Two of these housings, stacked under a flat 3 mm lid, form a satellite's thruster control box; two boxes a year need four. Each holds one 160 x 100 x 1.6 mm circuit board, centred, with M3 holes at 150 x 90 mm and parts 25 mm high above it and 5 mm below. Two round sockets, threaded M22 x 1.5 with 15 mm tails, sit in one short end, 24 mm above the underside, on the centreline and 38 mm beside it. M4 screws pass down through the whole stack into a panel at 186 x 136 mm. The box must close before it is mounted, fit within 220 x 170 x 95 mm, empty its air at launch and stand 10 g.

Stiff corners, threads and a stacking fit in one piece point to milling from 6061-T6. At four a year, tooling would not pay. The housing is 200 x 150 mm and stacks at 40 mm pitch.

Walls are 5 mm thick, which gives each socket three turns of thread. The floor is 4 mm. Corner ledges at 10 mm carry the board, leaving 6 mm below it and 28 mm above.

Solid corners hold the mounting screws. On one diagonal they are larger, because they also take two screws that close the box first. Those heads sink 8 mm into the underside, clear of the panel.

A 2 mm lip round the top locates the next housing or the lid; the underside is stepped to enter it with 0.1 mm play. The pocket's corners have an 8 mm radius for a sturdy cutter. Two 3 mm holes opposite the sockets let the air out. It is finished black.

The part in CadQuery (millimetres):

```python
"""Thruster tray. The high voltages and the RF leave by a socket of their own."""

import cadquery as cq

CLEAR = {3: 3.4, 4: 4.5, 5: 5.5, 6: 6.6, 8: 9, 10: 11, 12: 13.5}  # ISO 273 medium
TRAY_SOCKET_THREAD = 22
TRAY = (200, 150)
TRAY_H = 40
TRAY_WALL = 5
TRAY_FLOOR = 4
TRAY_LEDGE = 10
TRAY_R = 8
TIE_HOLES, TIE_CORNER, LEDGE_CORNER, TRAY_SOCKET_Z = (186, 136), 16, 54, 24
TRAY_VENT, THRUSTER_SOCKET_Y = 3, -38
TRAY_LIP = 2
LIP_R = 5.5
LIP_PLAY = 0.1
BOX_SCREWS, BOX_SINK_D, BOX_SINK, BOX_CORNER = [(80, 67), (-80, -67)], 8, 8, 30  # two screws, sunk in the lowest floor, close a box
BOARD_HOLES = (150, 90)


def grid(across, along):
    return [(i * across / 2, j * along / 2) for i in (-1, 1) for j in (-1, 1)]


BOX_HOLES = grid(*TIE_HOLES)


def level(z):
    return cq.Workplane("XY", origin=(0, 0, z))


def tray_pocket(corners, z, height):
    """The tray's room from height z, its corners cut off to leave bosses or ledges, by one size on each diagonal."""
    x, y = (size / 2 - TRAY_WALL for size in TRAY)
    a, b = corners
    return (
        level(z)
        .polyline([
            (x, y - a), (x - a, y),
            (b - x, y), (-x, y - b),
            (-x, a - y), (a - x, -y),
            (x - b, -y), (x, b - y),
        ])
        .close()
        .extrude(height)
        .edges("|Z")
        .fillet(TRAY_R)
    )


def within_lip(play, z, height):
    """The room inside a tray's lip."""
    return (
        level(z)
        .rect(*(size - 2 * (TRAY_LIP + play) for size in TRAY))
        .extrude(height)
        .edges("|Z")
        .fillet(LIP_R - play)
    )


def tray(*sockets):
    """A tray with sockets at these places along its wall, and two vents that empty it at launch."""
    step = TRAY_LIP + 2 * LIP_PLAY
    case = (
        level(step)
        .rect(*TRAY)
        .extrude(TRAY_H + TRAY_LIP - step)
        .edges("|Z")
        .fillet(4)
        .union(within_lip(LIP_PLAY, 0, step))
        .cut(within_lip(0, TRAY_H, TRAY_LIP))
        .cut(tray_pocket((BOX_CORNER, TIE_CORNER), TRAY_LEDGE, TRAY_H))
        .cut(tray_pocket((LEDGE_CORNER, LEDGE_CORNER), TRAY_FLOOR, TRAY_LEDGE - TRAY_FLOOR))
    )

    # ties and box screws
    case = case.copyWorkplane(level(TRAY_H)).pushPoints(BOX_HOLES + BOX_SCREWS).hole(CLEAR[4], TRAY_H)
    case = case.copyWorkplane(level(0)).pushPoints(BOX_SCREWS).circle(BOX_SINK_D / 2).cutBlind(BOX_SINK)

    # M3 threads for the board
    case = case.copyWorkplane(level(TRAY_LEDGE)).pushPoints(grid(*BOARD_HOLES)).hole(3, TRAY_LEDGE)

    # sockets and vents in the walls
    case = (
        case.copyWorkplane(cq.Workplane("YZ", origin=(TRAY[0] / 2, 0, TRAY_SOCKET_Z)))
        .pushPoints([(y, 0) for y in sockets])
        .hole(TRAY_SOCKET_THREAD, TRAY_WALL)
    )
    return (
        case.copyWorkplane(cq.Workplane("YZ", origin=(-TRAY[0] / 2, 0, TRAY_SOCKET_Z)))
        .pushPoints([(-TRAY_H / 2, 0), (TRAY_H / 2, 0)])
        .circle(TRAY_VENT / 2)
        .cutBlind(TRAY_WALL)
    )


result = tray(0, THRUSTER_SOCKET_Y)
```
